- Job: one of a pair that carries the drive of a rowing machine on its main beam. 40,000 a year.
- Datum: u along the beam's top from its rear end (forward is negative), h upward.
- Beam: 80 wide, 40 deep, front end at u -633. The plates lie on its sides.
- Flywheel axle, 10 mm, at (-439, 91). Drum axle, 10 mm, at (-544, 208); it must move 8 mm toward the flywheel and 10 mm away. Both go in with their wheels already mounted.
- An M6 eye bolt pulls the drum axle away from the flywheel and needs an abutment 33 mm beyond it.
- Brake pivot, M8, at (-340.5, 117.4).
- On each side a 4.2 mm tapping screw holds the housing's cover. It passes freely through the plate at (-487, -23) and bites in the beam.
- Two 6 mm sensors, 62 mm from the drum axle at 210° and 234° (right side only). Spring case screws at radius 61, at 170° and 270° (left side only); the case moves with the axle.
- A front leg meets the outside near (-600, -33) with 355 N. A 14 mm tie bar meets the inside at (-653, 187).
- The strap pulls the drum upward with 400 N, shared by two plates.

Everything here lies in one plane, so the plate is 3 mm S235 sheet, blanked and pierced in one stroke, then welded and coated. It carries the holes for both sides, and one die makes left and right.

The wheels arrive on their axles, so both axles need open slots, 10.4 mm wide. The flywheel's is straight. The belt's tight run lies toward its closed end and draws the axle in. The drum's slot enters from the same side, then turns along the line between the axles. That gives the 18 mm of adjustment, and its upper edge holds the axle against the strap. Even if that edge took a plate's whole 200 N, it would see only 200 / (10 × 3) = 7 MPa.

A 36 x 32 mm window beyond the drum's axle gives the eye bolt its abutment, with an 8 mm rim behind it. The spring case's screws get slots parallel to the axle's path, so that the case can follow. A lobe runs down to h -78 to give the leg a full seat for its weld. A large window below the drum saves weight.

The model, in CadQuery:

```python
"""Side plate."""

from math import cos, radians, sin
import cadquery as cq

PLATE_T = 3
FLYWHEEL_AT, BELT_ANGLE, CENTRES = (-439, 91), -48, 157
AXLE_D = 10
SLOT_W, BELT_SLACK, TAKE_UP = 10.4, 8, 10  # the drum's axle comes in to take the belt and goes out to tighten it; the flywheel keeps its place at the magnets
CASE_EAR_R = 61
CASE_EARS = (170, 270)
SENSOR_R, SENSOR_D, SENSOR_ANGLES = 62, 6, (210, 234)  # square to the drum's slot, so that the magnet passes them at any take-up
RING_D = 170
MAGNET_GAP = 3
MAGNET_T = 3
CARRIER_TUBE_D = 16
CARRIER_PIVOT_ANGLE = 15
BELT_REACH = 33
BELT_WINDOW = (36, 32)
FRAME_SCREWS = [(-487, -23, 43), (-221, -23, 40)]  # u, h and the frame's y


def polar(r, angle, about=(0, 0)):
    return about[0] + r * cos(radians(angle)), about[1] + r * sin(radians(angle))


DRUM_AT = polar(-CENTRES, BELT_ANGLE, FLYWHEEL_AT)
CARRIER_R = RING_D / 2 + MAGNET_GAP + MAGNET_T
CARRIER_PIVOT = polar(CARRIER_R + PLATE_T + CARRIER_TUBE_D / 2, CARRIER_PIVOT_ANGLE, FLYWHEEL_AT)


def contour(t, corners):
    """A plate from corners (x, y, radius)."""
    body = cq.Workplane("XY").polyline([c[:2] for c in corners]).close().extrude(t)
    for x, y, radius in corners:
        body = body.edges(cq.selectors.NearestToPointSelector((x, y, t / 2))).fillet(radius)
    return body


def rectangle(w, h, r, at=(0, 0), angle=0):
    return [(*polar(y, angle + 90, polar(x, angle, at)), r) for x, y in ((-w / 2, -h / 2), (w / 2, -h / 2), (w / 2, h / 2), (-w / 2, h / 2))]


def on_belt_line(along, across, *radius):
    return (*polar(across, BELT_ANGLE + 90, polar(along, BELT_ANGLE, DRUM_AT)), *radius)


HALF_SLOT, SLOT_ENTRY, SLOT_END = SLOT_W / 2, BELT_SLACK + SLOT_W / 2, -TAKE_UP - AXLE_D / 2
PLATE_TOP = -BELT_REACH - BELT_WINDOW[1] - 8
SIDE_PLATE = (PLATE_T,  # the belt draws the flywheel's axle into its slot; the drum's slot is hooked, so that the strap can't lift it out
              [(-645, -32, 4), (-600, -78, 4), (-562, -78, 10), (-520, -34, 10), (-345, -34, 10), (CARRIER_PIVOT[0] + 15, 40, 20),
               (CARRIER_PIVOT[0] + 15, CARRIER_PIVOT[1] + 21, 14), on_belt_line(CENTRES + 20, 28, 10),
               on_belt_line(CENTRES + HALF_SLOT, 28, 2), on_belt_line(CENTRES + HALF_SLOT, -AXLE_D / 2, 5),
               on_belt_line(CENTRES - HALF_SLOT, -AXLE_D / 2, 5), on_belt_line(CENTRES - HALF_SLOT, 28, 2),
               on_belt_line(SLOT_ENTRY + HALF_SLOT, 28, 2), on_belt_line(SLOT_ENTRY + HALF_SLOT, -HALF_SLOT, 5),
               on_belt_line(SLOT_END, -HALF_SLOT, 5), on_belt_line(SLOT_END, HALF_SLOT, 5),
               on_belt_line(SLOT_ENTRY - HALF_SLOT, HALF_SLOT, 2), on_belt_line(SLOT_ENTRY - HALF_SLOT, 28, 2),
               on_belt_line(PLATE_TOP, 28, 12), on_belt_line(PLATE_TOP, -28, 20), (-669, 205, 14), (-633, 0, 20)],
              [(*CARRIER_PIVOT, 8.4), (*FRAME_SCREWS[0][:2], 6), *((*polar(SENSOR_R, a, DRUM_AT), SENSOR_D + 0.4) for a in SENSOR_ANGLES)],
              [rectangle(*BELT_WINDOW, 2, on_belt_line(-BELT_REACH - BELT_WINDOW[1] / 2, 0), BELT_ANGLE + 90),
               *(rectangle(BELT_SLACK + TAKE_UP + 4.8, 4.8, 2.2, polar(CASE_EAR_R, a, on_belt_line((BELT_SLACK - TAKE_UP) / 2, 0)), BELT_ANGLE) for a in CASE_EARS),
               [(-600, 22, 12), (-440, 22, 12), (-532, 112, 12), (-616, 112, 12)]])


def make_plate(t, corners, holes, windows):
    plate = contour(t, corners)
    for x, y, d in holes:
        plate = plate.cut(cq.Workplane("XY").moveTo(x, y).circle(d / 2).extrude(t))
    for window in windows:
        plate = plate.cut(contour(t, window))
    return plate


result = make_plate(*SIDE_PLATE)
```
